A drone's flight controller needs a shelf above the power electronics. The controller is 50 x 72 x 16 mm, weighs 90 g and stands on a 46 x 68 mm foam pad, centred on the shelf with its long side along y. Cables plug into both of its short ends, and some drop straight down past the shelf.

Four posts with M3 threads in their tops stand at (±44, ±78) mm from the centre. The shelf rests on them. A receiver mast in front limits it to y = ±98, and the canopy to x = ±90.

Loads are only the controller's weight and rotor vibration, which the foam is there to soften. The space is covered but damp. Make it easy to lift off for service. We need 1,000 a year.

The controller weighs under 1 N, so the shelf's shape follows the cables. It is a 100 x 168 mm rectangle of 3 mm phenolic laminate with a notch in each end, 64 mm wide and 44 mm deep. What remains is an H. Its middle is 80 mm long and carries the whole pad, and four legs 18 mm wide reach the posts.

The controller's ends stand 4 mm short of the notches, so plugs and cables turn down there without going round the shelf's edge.

Laminate does not conduct, so a chafed cable cannot short on it. Routing needs no tool for 1,000 pieces, and the 6 mm corner radii suit the cutter. Four 3.4 mm holes take M3 screws from above; with those out and the cables unplugged, the shelf lifts off.

The part in build123d (millimetres):

```python
"""Deck."""

from build123d import *

PLATE_T = 3
DECK_POST = (44, 78)
DECK_NOTCH = (64, 88)


def fourfold(x, y):
    return [(x, y), (-x, y), (-x, -y), (x, -y)]


DECK_POSTS = fourfold(*DECK_POST)

with BuildPart() as p:
    with BuildSketch() as s:
        Rectangle(2 * DECK_POST[0] + 12, 2 * DECK_POST[1] + 12)
        with GridLocations(0, 2 * DECK_POST[1] + 12, 1, 2):
            Rectangle(*DECK_NOTCH, mode=Mode.SUBTRACT)
        fillet(s.vertices(), 6)
        with Locations(*DECK_POSTS):
            Circle(3.4 / 2, mode=Mode.SUBTRACT)
    extrude(amount=PLATE_T)

result = p.part
```
